- Job: the deck of a small tube rack for a laboratory shaker. It joins eight spring clips to a magnetic base.
- Datum: centre of the deck; x along the tubes, y across them.
- Clips on top: centred at x = ±29.5, y = ±17.5 and ±43.5 mm. Each foot covers 7.5 mm in x and 25 mm in y, and is held by two 2.5 mm rivets at ±3.75 mm in y from its centre.
- Base below: a round seat, flat over 21.6 mm diameter, at the centre, with an M5 screw through it, its head on top and 9.5 mm across. The rest of the base, 90 mm across, lies 2 mm lower.
- Room: 145 mm in x, 117.5 mm in y.
- Load: 30 N upward at the middle of one edge, when the rack is tilted off.
- Mass: 120 g at most.
- Wiped with 70% ethanol, 4 to 70 °C.
- 2,000 a year.

The clip feet reach y = 56 mm, so I make the plate 114 mm square, which leaves 3.5 mm of the room free.

Mass picks the material. At 2 mm thick, steel would weigh about 197 g; aluminium 5052-H32 weighs about 67 g. The screw's head holds the plate down, so the edge load bends it hardest round that head: 6 x 30 x 57 / (2π x 4.75 x 2²) = 86 MPa, under half of yield.

The part is flat, so it is laser cut from one sheet, deburred and powder coated, and needs no tool. The holes allow for the coat: 2.8 mm for the 2.5 mm rivets and 5.5 mm for the M5 screw. The corners are cut back 12 mm on an arc. Six spare 4.5 mm holes, in columns 95 mm apart, lie just outside the base's edge and so stay open.

The part in FreeCAD (millimetres):

```python
"""Plate."""

import math

import FreeCAD as App
import Part
from FreeCAD import Vector

PLATE = 114
PLATE_T = 2
CORNER_CUT, CORNER_R = 12, 20  # each corner is cut back on an arc
SPARE_D, SPARE_SPAN, SPARE_PITCH = 4.5, 95, 30
SCREW_HOLE = 5.5
RIVET_HOLE = 2.8  # 2.7 once coated
RIVET_PITCH = 7.5  # two rivets keep each clip square to its tube
CLIP_SPAN = 59
INNER_ROW, ROW_PITCH = 17.5, 26
ROWS = [INNER_ROW + ROW_PITCH, INNER_ROW, -INNER_ROW, -INNER_ROW - ROW_PITCH]
CLIP_PLACES = [(x, y) for y in ROWS for x in (-CLIP_SPAN / 2, CLIP_SPAN / 2)]
RIVET_PLACES = [(x, y + side * RIVET_PITCH / 2) for x, y in CLIP_PLACES for side in (-1, 1)]

edge, cut = PLATE / 2, PLATE / 2 - CORNER_CUT

# The corner arcs bulge outwards; their middles lie on the diagonals
half_chord = CORNER_CUT / math.sqrt(2)
arc_centre = (edge + cut) / 2 - math.sqrt(CORNER_R**2 - half_chord**2) / math.sqrt(2)
arc_mid = arc_centre + CORNER_R / math.sqrt(2)

# One side and one corner, repeated every quarter turn
side_line = Part.LineSegment(Vector(edge, -cut, 0), Vector(edge, cut, 0)).toShape()
corner_arc = Part.Arc(
    Vector(edge, cut, 0), Vector(arc_mid, arc_mid, 0), Vector(cut, edge, 0)
).toShape()
outline = []
for turn in (0, 90, 180, 270):
    for part in (side_line, corner_arc):
        outline.append(part.rotated(Vector(0, 0, 0), Vector(0, 0, 1), turn))
plate = Part.Face(Part.Wire(outline)).extrude(Vector(0, 0, PLATE_T))


def hole(diameter, x, y):
    return Part.makeCylinder(diameter / 2, PLATE_T + 2, Vector(x, y, -1))


holes = [hole(SCREW_HOLE, 0, 0)]
for x in (-SPARE_SPAN / 2, SPARE_SPAN / 2):
    for y in (-SPARE_PITCH, 0, SPARE_PITCH):
        holes.append(hole(SPARE_D, x, y))
for x, y in RIVET_PLACES:
    holes.append(hole(RIVET_HOLE, x, y))

result = plate.cut(holes)
Part.show(result)
```
